- Covers the front of a two-post column and keeps visitors' fingers off the leads behind it.
- Datum: the middle of the column's foot, on its front face.
- Posts: 30 mm wide, axes 31 mm either side of the middle, 92 mm over all. They take M5 screws anywhere on their axes.
- Below: a rail whose top is at height 0.
- Above: two arms with undersides at 420 mm, which must butt on the posts themselves.
- Gussets under the arms: each clamps through the cover onto its post with an M5 screw, 378 mm up.
- The cover faces the players and gets handled all day.
- Needed: 1 a year.

Handling and looks ask for a surface that can't chip, so I choose 304 stainless, laser cut and polished, with no paint. At 1.5 mm it is hard metal under the gussets, so their screws stay tight; a plastic cover would creep there.

The plate is 92 mm wide, flush with the posts, and 419.5 mm high. The missing 0.5 mm keeps it off the arms, which then seat on the posts. Corners have a 1 mm radius.

Six 5.5 mm holes at 18, 182 and 346 mm, 31 mm either side of the middle, fix it along both posts at an even pitch of 164 mm. Two more at 378 mm let the gusset screws through. All holes are plain, so the sheet needs no countersinking after the laser. Left square, laser-cut edges can cut the hands that touch them all day. So the sheet is deburred before polishing, holes included, and its outer edges are rounded by 0.3 mm, front and back.

CAD program (FreeCAD, mm):

```python
"""Face plate."""

import FreeCAD as App
import Part
from FreeCAD import Vector

SIDES = (-1, 1)
CLEAR = {2: 2.2, 3: 3.4, 4: 4.5, 5: 5.5}  # clearance holes, ISO 273
PROFILE = 30
UPRIGHT_L = 450
COLUMN_GAP = 32
UPRIGHT_Y = (COLUMN_GAP + PROFILE) / 2
COLUMN_W = COLUMN_GAP + 2 * PROFILE
GUSSET_HOLE = 42
FACE_T = 1.5
FACE_H = UPRIGHT_L - PROFILE
FACE_ROWS = [18 + k * 164 for k in range(3)]
EDGE_R = 0.3  # outer edges, for the hands; deburr and round before polishing

plate = Part.makeBox(COLUMN_W, FACE_H - 0.5, FACE_T, Vector(-COLUMN_W / 2, 0, 0))
corners = [e for e in plate.Edges if abs(e.CenterOfMass.z - FACE_T / 2) < 0.01]
plate = plate.makeFillet(1, corners)
outer = [e for e in plate.Edges if abs(e.CenterOfMass.z - FACE_T / 2) > 0.01]
plate = plate.makeFillet(EDGE_R, outer)

holes = [
    Part.makeCylinder(CLEAR[5] / 2, FACE_T + 2, Vector(s * UPRIGHT_Y, y, -1))
    for s in SIDES
    for y in (*FACE_ROWS, FACE_H - GUSSET_HOLE)
]
plate = plate.cut(holes)

result = plate
Part.show(result)
```
